- Ties one removable prosthetic finger to a nylon socket. It stays bonded in; sweat reaches it.
- Datum: centre of the finger's curved underside, radius 20.6 mm. Angles from tipward, palm positive.
- Finger's pin: 2.5 mm, 24.1 mm out at 33.5°, between cheeks 5.2 mm apart. It enters from the palm and pulls up to 2950 N toward -36°.
- A link end of 2.7 mm radius turns 27.0 mm out at 22.2°; keep clear.
- Two M2 screws at -18°, 4.4 mm apart, hold the finger's back. Round them its underside has a pocket 8 mm wide and 2.4 mm deep; its back wall slopes 30° from 2.4 mm behind the screws, its front lies 1.9 mm before them.
- Socket screws, 2.5 mm, heads 4.7 mm with a 0.4 mm rim: at -33.5°, 3.6 mm each side of centre; at 33.5°, 5.1 mm.
- Room: 16.7 mm wide, 43° each way.
- 600 a year.

A 2.5 mm pin pulling 2950 N on a small hook calls for hard steel, and sweat for stainless: 420, milled and hardened to 52 HRC.

The hook is 5 mm wide, to enter the 5.2 mm gap. Its underside lies square to the pull, 0.03 mm over the pin, and it opens toward the palm. A long buttress runs back from it along the seat. I estimate 1350 MPa in the hook against a yield of 1450, so this is a load to bear once.

The boss is 7.6 mm wide and 2.2 mm high, loose in its pocket except on the 30° back face. Tightening the M2 screws slides the finger down that wedge and pushes its pin into the hook. The M2 threads run through boss and plate.

The plate is 16 mm wide and 1.5 mm thick. Its countersinks are sunk by the screws' rim, so the heads lie level with the seat within 0.1 mm. The plate is thin there and yields locally at the full load.

The part in OpenSCAD (millimetres):

```openscad
// Anchor. The origin is the finger's knuckle pin; the brief's datum lies at SEAT. Points are [x, z]: x toward the palm, z toward the tip, y across.

$fn = 96;
eps = 0.01;

HOOK = [11.3, -6.9];
SMALL_PIN = 2.5;
M2 = 2;
SEAT = [-2, -27];  // the datum
SEAT_R = 20.6;  // the radius of the finger's underside
ANCHOR_W = 16;
ANCHOR_T = 1.5;
ANCHOR_ENDS = [-42, 42];  // buried
SCREW_LEAN = -18;
SCREW_PITCH = 4.4;
BOSS_W = 7.6;
BOSS_H = 2.2;
BOSS_BACK = 2.4;
BOSS_PALM = 1.7;
BOSS_R = 1;
BOSS_BACK_R = 2.4;
KEY_SLOPE = 30;  // the boss's back is a wedge, on which the screws draw the finger back into the hook
// the hook's lip lies square to the pin's pull, and its buttress runs back along the seat
HOOK_W = 5;
HOOK_LEAN = -36;
HOOK_FOOT = 8;
// the lip's underside, and the radii of its throat and its lead-in
HOOK_ROOF = SMALL_PIN / 2 + 0.03;
HOOK_BED = 1.6;
HOOK_MOUTH = 0.5;
// the hook's top, 0.2 under the link end that turns over it
HOOK_LIP = [1.2, 2.7];
HOOK_NAPE = [-0.1, 2.85, 2.9];
SOCKET_SCREW_HOLE = 3.1;
// an ISO 14581 head is 1.5 high with its rim; the countersink is recessed by that rim, so the heads lie level with the curved seat within 0.1
SOCKET_SINK = 4.9;
SOCKET_SCREW_RIM = 0.4;
BACK_SCREWS = [-33.5, 3.6];
HOOK_SCREWS = [33.5, 5.1];
SOCKET_SCREWS = [BACK_SCREWS, HOOK_SCREWS];


// The point that lies so far from another at that lean.
function out(point, lean, distance) = point + distance * [sin(lean), cos(lean)];

function unit(v) = v / norm(v);

// The points of a counter-clockwise outline, whose nodes are [x, y, corner radius].
function outline(nodes) = [
    for (k = [0 : len(nodes) - 1])
        let (
            n = len(nodes),
            node = nodes[k],
            before = nodes[(k + n - 1) % n],
            after = nodes[(k + 1) % n],
            corner = [node[0], node[1]],
            r = node[2],
            way_in = unit(corner - [before[0], before[1]]),
            way_out = unit([after[0], after[1]] - corner),
            turn = atan2(cross(way_in, way_out), way_in * way_out),
            side = sign(turn),
            centre = corner - way_in * r * tan(abs(turn) / 2) + side * r * [-way_in[1], way_in[0]],
            start = atan2(way_in[1], way_in[0]) - 90 * side,
            steps = r > 0 ? 24 : 0
        )
        for (i = [0 : steps])
            let (angle = start + turn * i / max(steps, 1))
            centre + r * [cos(angle), sin(angle)]
];

// A place in the finger, with its z axis at that lean.
module at(point, y = 0, lean = 0) {
    translate([point[0], y, point[1]]) rotate([0, lean, 0]) children();
}

// A side view, extruded evenly to both sides.
module across(width) {
    rotate([90, 0, 0]) linear_extrude(width, center = true) children();
}

// A strip of the side view that is curved round the seat's centre.
module seat_band(inner, outer, start, end) {
    polygon([
        for (lean = [start : end]) out(SEAT, lean, outer),
        for (lean = [end : -1 : start]) out(SEAT, lean, inner)
    ]);
}

// A point on the wedge that the boss and the finger's pocket share, as [along, height] from the screws' axes on the seat.
function on_key(height) = [height * tan(KEY_SLOPE) - BOSS_BACK, height];

module boss_side() {
    polygon([[BOSS_PALM + eps, BOSS_H], on_key(BOSS_H), on_key(-0.8), [BOSS_PALM + eps, -0.8]]);
}

module boss_plan() {
    side = BOSS_W / 2;
    polygon(outline([
        [BOSS_PALM, -side, BOSS_R],
        [BOSS_PALM, side, BOSS_R],
        [-BOSS_BACK, side, BOSS_BACK_R],
        [-BOSS_BACK, -side, BOSS_BACK_R]
    ]));
}

module boss() {
    at(out(SEAT, SCREW_LEAN, SEAT_R), 0, SCREW_LEAN)
        intersection() {
            linear_extrude(2 * (BOSS_H + 1), center = true) boss_plan();
            across(2 * BOSS_W) boss_side();
        }
}

// A point so far along the hook's lip from the pin, and so high over it.
function spot(along, up) = out(out(HOOK, HOOK_LEAN + 90, along), HOOK_LEAN, up);

function node(point, r = 0) = [point[0], point[1], r];

// The hook: it rises from a long buttress, reaches over the finger's pin, and opens toward the palm.
module hook_side() {
    foot = [for (lean = [HOOK_FOOT, ANCHOR_ENDS[1]]) out(SEAT, lean, SEAT_R)];
    difference() {
        polygon(outline([
            node(foot[0]),
            node(foot[1]),
            node([foot[1][0], HOOK[1]]),
            node(spot(0, HOOK_ROOF)),
            node(spot(HOOK_LIP[0], HOOK_ROOF), HOOK_MOUTH),
            node(spot(HOOK_LIP[0], HOOK_LIP[1]), HOOK_MOUTH),
            node(spot(HOOK_NAPE[0], HOOK_NAPE[1]), HOOK_NAPE[2])
        ]));
        translate(spot(0, HOOK_ROOF - HOOK_BED)) rotate(-HOOK_LEAN) circle(HOOK_BED);
    }
}

module screw_places(height) {
    for (side = [-1, 1])
        at(out(SEAT, SCREW_LEAN, SEAT_R + height), side * SCREW_PITCH / 2, SCREW_LEAN) children();
}

module socket_screw_places(height) {
    for (screw = SOCKET_SCREWS, side = [-1, 1])
        at(out(SEAT, screw[0], height), side * screw[1], screw[0]) children();
}

// A hole with a 90 degree countersink, whose rim lies at z = 0 and is open above.
module countersink_hole(r, sink_r, depth) {
    rotate_extrude()
        polygon([[0, -depth], [r, -depth], [r, r - sink_r], [sink_r, 0], [sink_r, depth], [0, depth]]);
}

module anchor() {
    difference() {
        union() {
            boss();
            across(ANCHOR_W) seat_band(SEAT_R - ANCHOR_T, SEAT_R, ANCHOR_ENDS[0], ANCHOR_ENDS[1]);
            across(HOOK_W) hook_side();
        }
        screw_places(0)
            cylinder(h = 8, r = M2 / 2, center = true);
        socket_screw_places(SEAT_R - SOCKET_SCREW_RIM)
            countersink_hole(SOCKET_SCREW_HOLE / 2, SOCKET_SINK / 2, 2 * ANCHOR_T);
    }
}

anchor();
```
